A winch on a drone stores 5 m of 1.2 mm line plus three dead turns on this upright drum, and no mechanism lays the turns. Heights count down from the top face of its upper bearing, which is 65 mm outside and 7 mm high and whose outer ring turns with the drum. A fixed neck, 75 mm across, ends 3 mm above that face. The line leaves level at 8.4 mm. A cover closes the drum from below at 53 mm, with an 87.9 mm spigot and six M3 screws on a 94 mm circle, and brings the drive. A fixed keeper stands 50.6 mm from the axis. The line pulls 35 N in use and up to 390 N in a hard landing. One drum a year is needed.

Without a level wind the turns fall in a heap, so the bed needs spare room. At 87 mm diameter, 16.8 mm wide and 6.5 mm deep it has 109 mm2 of section, while 21 turns of 1.2 mm line fill about 30. The working turns lie near a radius of 44.5 mm, so 5 m takes 17.9 of them. The flanges are 100 mm across and pass the keeper with 0.6 mm.

The bed lies beside the upper bearing, so most of the pull goes straight into it. Its seat is 64.98 mm, tight because the outer ring turns, under a lip with a 61 mm opening. The wall under the bed is 3.5 mm. Below, the bore widens to 88 mm for the cover's spigot and leaves 6 mm of wall for the blind M3 threads.

The line's end passes a 2 mm hole in the top flange and is knotted above it, so the line can be changed with the drum in place. It is turned from 6061-T6. A fine groove runs round above the lower seam.

The part in OpenSCAD (millimetres):

```openscad
// Drum. The axis is Z, which points up; the upper bearing's top face, from which heights count down, lies at z = -65.

$fn = 192;
eps = 0.01;

PITCH = 0.5;  // M3
TAP_RUN_OUT = 2;  // core hole beyond a blind thread
LEAD_IN = 0.5;
DRUM_D = 100;
DRUM_TOP = -63;
DRUM_SEAM = -118;
DRUM_BORE = 88;
BAND_D = 87;
BAND_TOP = -65;
BAND_TURNS = 14;
BAND_BORE = 80;
LINE_D = 1.2;
BEARING_OD = 65;
BEARING_B = 7;
BEARING_Z = -72;
BEARING_LIP = 61;
SEAT_D = BEARING_OD - 0.02;
DRUM_PCD = 94;

BAND_END = BAND_TOP - BAND_TURNS * LINE_D;
DRUM_RING = [DRUM_SEAM + 5, 1, 0.5];  // a fine groove above the seam: z, width, depth
DRUM_INSIDE = [
    [DRUM_BORE / 2 + LEAD_IN, DRUM_SEAM],
    [DRUM_BORE / 2, DRUM_SEAM + LEAD_IN],
    [DRUM_BORE / 2, BAND_END - 3.5],
    [BAND_BORE / 2, BAND_END - 3.5],
    [BAND_BORE / 2, BEARING_Z],
    [SEAT_D / 2 + LEAD_IN, BEARING_Z],
    [SEAT_D / 2, BEARING_Z + LEAD_IN],
    [SEAT_D / 2, BEARING_Z + BEARING_B],
    [BEARING_LIP / 2, BEARING_Z + BEARING_B],
    [BEARING_LIP / 2, DRUM_TOP]
];

r = DRUM_D / 2;

// A blind thread, going up from the origin
module blind_thread(d, depth) {
    translate([0, 0, -eps]) cylinder(d = d, h = depth + eps);
    cylinder(d = d - PITCH, h = depth + TAP_RUN_OUT);
}

// A half section as (radius, z), to be revolved about Z
module drum_section() {
    difference() {
        polygon(concat(DRUM_INSIDE, [
            [r - LEAD_IN, DRUM_TOP],
            [r, DRUM_TOP - LEAD_IN],
            [r, DRUM_SEAM + LEAD_IN],
            [r - LEAD_IN, DRUM_SEAM]
        ]));
        for (g = [[BAND_END, BAND_TOP - BAND_END, r - BAND_D / 2], DRUM_RING])
            translate([r - g[2], g[0]]) square([g[2] + 1, g[1]]);
    }
}

difference() {
    rotate_extrude() drum_section();

    for (k = [0:5])
        rotate([0, 0, 60 * k])
            translate([DRUM_PCD / 2, 0, DRUM_SEAM])
                blind_thread(3, 8);

    // the line is knotted above this hole and changed with the drum in place
    translate([0, BAND_D / 2 + LINE_D, BAND_TOP - eps])
        cylinder(d = 2, h = DRUM_TOP - BAND_TOP + 2 * eps);
}
```
